- Protects a servo motor's shaft end from knocks and rust until the customer fits a coupling. Removed by hand.
- Datum: the shaft's shoulder, measured outward.
- Shaft: 22 h6, 37 mm long beyond the shoulder.
- Key: 8 mm wide, its top 14 mm from the axis, lying from 5 to 33 mm. It must not fall out in transit.
- Behind the shoulder, 1 mm away, is the face of a 40 mm rubber shaft seal that should be kept free of dust. It lies flush in a 48 mm metal boss.
- It must stay on when the motor is lifted or turned over, and must not scratch the ground shaft.
- 20,000 a year.

Soft LDPE stretches over the shaft, grips it and cannot mark it; injection moulding makes the closed sleeve in one shot.

The 0.5° of draft that the mould needs also does the gripping. At the mouth the sleeve is 0.12 mm a side larger than the shaft, so it starts easily. At the shaft's tip it is 0.2 mm a side smaller, and it holds over about the last 23 mm.

A crest along one side makes room for the key, with over 2 mm above it and walls close beside it. The key cannot leave its slot while the cap is on.

At the mouth a 42.5 mm flange covers the 40 mm seal. The wider boss lies 1 mm behind it, too close for fingers, so the cap is pulled off by its sleeve, which leaves 45 mm to hold. Walls are 1 mm throughout, and the cap is 46.5 mm long.

The part in build123d (millimetres):

```python
"""Shaft cap."""

from math import radians, tan
from build123d import *

SHAFT_END = -45
SHAFT_SHOULDER = -8
DRAFT = 1
SHAFT_D = 22
KEY_W = 8
CAP_LENGTH, CAP_WALL, CAP_FLANGE_D, CAP_CREST, CAP_DRAFT = 46.5, 1, 42.5, 17, 0.5
CAP_SQUEEZE = 0.2  # a side, at the shaft's tip; it grips the last 23 mm
UP = (Align.CENTER, Align.CENTER, Align.MIN)


def lean(depth, angle=DRAFT):
    return depth * tan(radians(angle))


def drafted(sketch, amount, angle=DRAFT):
    """An extrusion that narrows by its draft angle, or widens if that is negative."""
    solids = []
    for face in sketch.faces():
        way = face.normal_at() * (1 if amount > 0 else -1)
        prism = Solid.extrude(face, way * abs(amount))
        walls = [f for f in prism.faces() if abs(f.normal_at().dot(way)) < 0.5]
        solids.append(prism.draft(walls, Plane(face.center(), z_dir=way), angle))
    return solids


def cap_form(wall):
    """The room for shaft and key, or with a wall the cap's outside. Z points away from the motor, the key lies on +X."""
    length, slack = CAP_LENGTH - CAP_WALL + wall, lean(SHAFT_SHOULDER - SHAFT_END, CAP_DRAFT)
    with BuildPart() as form:
        with BuildSketch(mode=Mode.PRIVATE) as keyhole:
            Circle(SHAFT_D / 2 - CAP_SQUEEZE + slack + wall)
            Rectangle(CAP_CREST - CAP_WALL + slack + wall, KEY_W + 2 * (slack + wall), align=(Align.MIN, Align.CENTER))
            fillet(keyhole.vertices().group_by(Axis.X)[-1], 0.6 + wall / 2)
        add(drafted(keyhole.sketch, length, CAP_DRAFT))
    return form.part


with BuildPart() as cap:
    add(cap_form(CAP_WALL))
    fillet(cap.faces().sort_by(Axis.Z)[-1].edges(), 0.5)
    Cylinder(CAP_FLANGE_D / 2, CAP_WALL, align=UP)
    add(cap_form(0), mode=Mode.SUBTRACT)

result = cap.part
```
